- Fork that swings on a servo joint and carries the next piece of a robot's leg.
- Datum: joint axis, at the outer face of the servo's horn.
- Horn: 22 mm round, two M3 screws 8.25 mm either side of the axis. Its centre screw has a 5.6 mm head that stands 0.9 mm proud; it goes in after the servo and must stay within reach.
- Opposite, 51.2 mm along the axis: a fixed face with a flanged ball bearing, 6.35 mm outside, 2.38 wide including a 7.52 x 0.58 flange. Its inner ring stands out 0.4 mm each side. The bearing goes in from outside and must not be squeezed endways.
- The servo slides in sideways, after the bearing.
- Next piece: a flat face 36 mm from the axis, two M3 screws 16.5 mm apart along the axis's direction, centred 26 mm from the horn's face.
- Loads: 0.49 N m walking, 0.8 N m if jammed; 20 N on the bearing.
- 1,200 a year, often rebuilt.

Two arms and a web from one strip of 1 mm stainless, laser-cut and folded. The torque enters at the horn's arm only, so it twists the web. At the web's screw hole that is 3 x 490 / (18.3 x 1²) = 80 MPa. In 0.8 mm sheet it would be 125, over the roughly 120 MPa at which 304 yields in shear. A jammed servo gives 131 MPa, which I accept as a weak spot.

The arms are 52 mm apart inside, 0.8 mm more than the faces between them, so the fork can give way while the servo slides in. Both axis holes are reamed in line to 6.4 mm. One clears the horn's screw head; the other takes the bearing with 0.05 mm of play and a 0.3 mm lead-in. The 1 mm arm sits on 1.8 mm of outer ring, so the bearing floats 0.8 mm in all and the folds' scatter does not load it.

The strip is 21.5 mm wide with round ends, which leaves 0.9 mm of metal beyond the last screw hole.

The model, in FreeCAD:

```python
"""U bracket. Web on z = 0. The arm at +x is screwed to the horn; the one at -x carries the bearing.
The brief's datum, on the joint axis at the horn's face, is at x = 26, y = 0, z = 36."""

import FreeCAD as App
import Part
from FreeCAD import Vector
import math

T = 1  # stainless sheet
M3_CLEAR = 3.2
PATTERN = 16.5  # between the two screws of a pair, at the horn and in the web
BEARING_SEAT, LEAD_IN = 6.4, 0.3  # reamed H7: 0.05 to 0.07 of play for retaining compound, which fixes the bearing once all screws are tight
STRIP = 21.5  # width of the strip
FORK_W, FORK_H = 54, 36  # outside width; web to axis


def channel(a, b, high, t=T):
    """Section of sheet that lies on y = 0 from a to b, with both ends bent up to that height."""
    r = 2 * t
    outer = r * (1 - math.sqrt(0.5))
    inner = r - t * math.sqrt(0.5)
    edges = [
        Part.makeLine(Vector(a, high, 0), Vector(a, r, 0)),
        Part.Arc(Vector(a, r, 0), Vector(a + outer, outer, 0), Vector(a + r, 0, 0)).toShape(),
        Part.makeLine(Vector(a + r, 0, 0), Vector(b - r, 0, 0)),
        Part.Arc(Vector(b - r, 0, 0), Vector(b - outer, outer, 0), Vector(b, r, 0)).toShape(),
        Part.makeLine(Vector(b, r, 0), Vector(b, high, 0)),
        Part.makeLine(Vector(b, high, 0), Vector(b - t, high, 0)),
        Part.makeLine(Vector(b - t, high, 0), Vector(b - t, r, 0)),
        Part.Arc(Vector(b - t, r, 0), Vector(b - inner, inner, 0), Vector(b - r, t, 0)).toShape(),
        Part.makeLine(Vector(b - r, t, 0), Vector(a + r, t, 0)),
        Part.Arc(Vector(a + r, t, 0), Vector(a + inner, inner, 0), Vector(a + t, r, 0)).toShape(),
        Part.makeLine(Vector(a + t, r, 0), Vector(a + t, high, 0)),
        Part.makeLine(Vector(a + t, high, 0), Vector(a, high, 0)),
    ]
    return Part.Face(Part.Wire(edges))


# bent sheet, with excess at the sides and the top
section = channel(-FORK_W / 2, FORK_W / 2, FORK_H + STRIP)
section.rotate(Vector(0, 0, 0), Vector(1, 0, 0), 90)
section.translate(Vector(0, -STRIP, 0))
fork = section.extrude(Vector(0, 2 * STRIP, 0))

# outline of the arms, seen along x
left = Vector(-FORK_W, -STRIP / 2, FORK_H)
right = Vector(-FORK_W, STRIP / 2, FORK_H)
sides = Part.makePolygon([
    left,
    Vector(-FORK_W, -STRIP / 2, -FORK_H),
    Vector(-FORK_W, STRIP / 2, -FORK_H),
    right,
])
top = Part.Arc(right, Vector(-FORK_W, 0, FORK_H + STRIP / 2), left).toShape()
outline = Part.Face(Part.Wire(sides.Edges + [top]))
fork = fork.common(outline.extrude(Vector(2 * FORK_W, 0, 0)))

# bearing seat and screw holes through both arms
fork = fork.cut(Part.makeCylinder(BEARING_SEAT / 2, 2 * FORK_W, Vector(-FORK_W, 0, FORK_H), Vector(1, 0, 0)))
for z in (FORK_H - PATTERN / 2, FORK_H + PATTERN / 2):
    fork = fork.cut(Part.makeCylinder(M3_CLEAR / 2, 2 * FORK_W, Vector(-FORK_W, 0, z), Vector(1, 0, 0)))

# lead-in on the outside of the bearing's arm
seat_edges = [
    e for e in fork.Edges
    if isinstance(e.Curve, Part.Circle)
    and abs(e.Curve.Radius - BEARING_SEAT / 2) < 1e-4
    and abs(e.CenterOfMass.x + FORK_W / 2) < 1e-4
]
fork = fork.makeChamfer(LEAD_IN, seat_edges)

# screw holes in the web
for x in (-PATTERN / 2, PATTERN / 2):
    fork = fork.cut(Part.makeCylinder(M3_CLEAR / 2, 3 * T, Vector(x, 0, -T)))

result = fork
Part.show(result)
```
